This fork holds the small front wheel of a floor robot and swivels freely under the chassis.

Datum: floor on the swivel axis. The chassis has a round well, 37 mm across, open below at z 11. Its flat roof at z 26 has a 4.1 mm bore for the swivel stem. The stem is steel, 3.96 mm across, with a head 6.6 mm across and 1.4 mm high below. It must sit tight in the fork.

The wheel is 18 mm across, its hub is 15.4 mm long, and it turns on a loose steel pin, 3 × 20 mm. Owners must be able to take wheel and pin out downward without tools, to clear hair.

Allow for 7 N at rest and 15 N when the nose drops off a sill. The wheel is too small for edges above a few millimetres, so the fork must help the nose up. 50,000 a year.

Acetal suits both tasks here: it slides well and makes a springy snap. It is moulded in one piece.

A cup 35 mm across, with a 1.8 mm skirt, shields the stem's head. On top the fork bears on a ring only 6 mm across. Its mean friction radius of about 2.5 mm is half the wheel's 5 mm trail, so a light side force turns it. The 3.9 mm hole grips the stem.

Two plates, 2.2 mm thick, stand 16.2 mm apart and leave the hub 0.4 mm each side. Their lower edges are sleds: they slope from z 10.5 in front down to z 3, and slide up an edge that would block the wheel.

The pin snaps into seats that open downward through a throat of about 2.6 mm. A slit above each rear jaw lets it bend, and also lets the mould's blades form the jaw. Small pads outside partly close the seats' ends, so the pin can't wander.

The part in FreeCAD (millimetres):

```python
"""Caster fork. Two sleds lift it over an edge too high for its wheel; the wheel snaps out downward with its pin, to be cleaned."""

import math

import FreeCAD as App
import Part
from FreeCAD import Vector

DRAFT = 0.6
SIDES = (1, -1)  # right, left

CASTER_R = 9
CASTER_TRAIL = 5
FORK_R = 17.6
FORK_Z = (10.5, 22.5)
CASTER_SEAT = 26
CASTER_PIN = (3, 20)
SLED_X = (8.1, 10.3)
SLED_Z = 3
THRUST_R, THRUST_H = 3, 0.5  # the fork bears on a narrow ring, so that it swivels lightly


def disc(r, z0, z1, lean=DRAFT):
    """A disc about z, true at z0, drawn to z1 with its side leaning in by the draft angle."""
    h = abs(z1 - z0)
    inset = h * math.tan(math.radians(lean))
    return Part.makeCone(r, r - inset, h, Vector(0, 0, z0), Vector(0, 0, z1 - z0))


def rects(x, y, w, h, z0, z1):
    """Blocks centred on (x, y) and its mirror image, true at z0, drawn down to z1 with their sides leaning in."""
    depth = z0 - z1
    inset = depth * math.tan(math.radians(DRAFT))
    block = Part.makeWedge(
        -w / 2, 0, -h / 2, -h / 2 + inset, -w / 2 + inset,
        w / 2, depth, h / 2, h / 2 - inset, w / 2 - inset,
    ).rotated(Vector(0, 0, 0), Vector(1, 0, 0), -90)
    return [block.translated(Vector(side * x, y, z0)) for side in SIDES]


def across(points, x):
    """Points (y, z) on the plane at x."""
    return [Vector(x, *p) for p in points]


STEM_SEAT = FORK_Z[1] - 1.9

low, high = FORK_Z
y, r = -CASTER_TRAIL, CASTER_PIN[0] / 2
sled_x, sled_w = sum(SLED_X) / 2, SLED_X[1] - SLED_X[0]

outline = across([(y - 4, high), (y - 4, CASTER_R - 3.4), (-1, SLED_Z), (1, SLED_Z), (14.5, low), (14.5, high)], -20)
sled = Part.Face(Part.makePolygon(outline + outline[:1])).extrude(Vector(40, 0, 0))

blocks = rects(sled_x, 5.5, sled_w, 29, STEM_SEAT, 0)
blocks += rects(SLED_X[1] + 0.5, y + 1.9, 2, 4.4, STEM_SEAT, 0)
plates = blocks[0].multiFuse(blocks[1:]).removeSplitter()
plates = plates.common(disc(FORK_R - 0.6, STEM_SEAT, 0)).common(sled)

outline = across([
    (y - r, CASTER_R),
    (y - r, CASTER_R - 0.6),
    (y - r + 0.45, CASTER_R - 1.15),
    (y - r + 0.45, CASTER_R - 1.5),
    (y - r - 1, 2),
    (y + r + 0.3, 2),
    (y + r, CASTER_R),
], -SLED_X[1])
seat = Part.Arc(outline[-1], Vector(-SLED_X[1], y, CASTER_R + r), outline[0]).toShape()
mouth = Part.Face(Part.Wire(Part.makePolygon(outline).Edges + [seat])).extrude(Vector(2 * SLED_X[1], 0, 0))

# above the rear of the axle's seats: they free the rear jaws
jaw_slits = rects(sled_x, y - 0.9, sled_w + 0.4, 1.2, high, CASTER_R)

fork = Part.makeCone(FORK_R, FORK_R - 0.3, high - low, Vector(0, 0, low))
fork = fork.makeFillet(2.5, [e for e in fork.Edges if e.CenterOfMass.z > high - 0.01])
# the seam of the pocket's wall lies within a plate
fork = fork.cut(disc(FORK_R - 1.8, low, STEM_SEAT, 1).rotated(Vector(0, 0, 0), Vector(0, 0, 1), 54))
fork = fork.fuse(plates).removeSplitter()
fork = fork.fuse(disc(4.5, high, CASTER_SEAT - THRUST_H)).removeSplitter()
fork = fork.fuse(disc(THRUST_R, CASTER_SEAT - THRUST_H, CASTER_SEAT)).removeSplitter()
fork = fork.cut(Part.makeCylinder(3.9 / 2, CASTER_SEAT - STEM_SEAT, Vector(0, 0, STEM_SEAT)))
fork = fork.cut(mouth)
for slit in jaw_slits:
    fork = fork.cut(slit)

result = fork.removeSplitter()
Part.show(result)
```
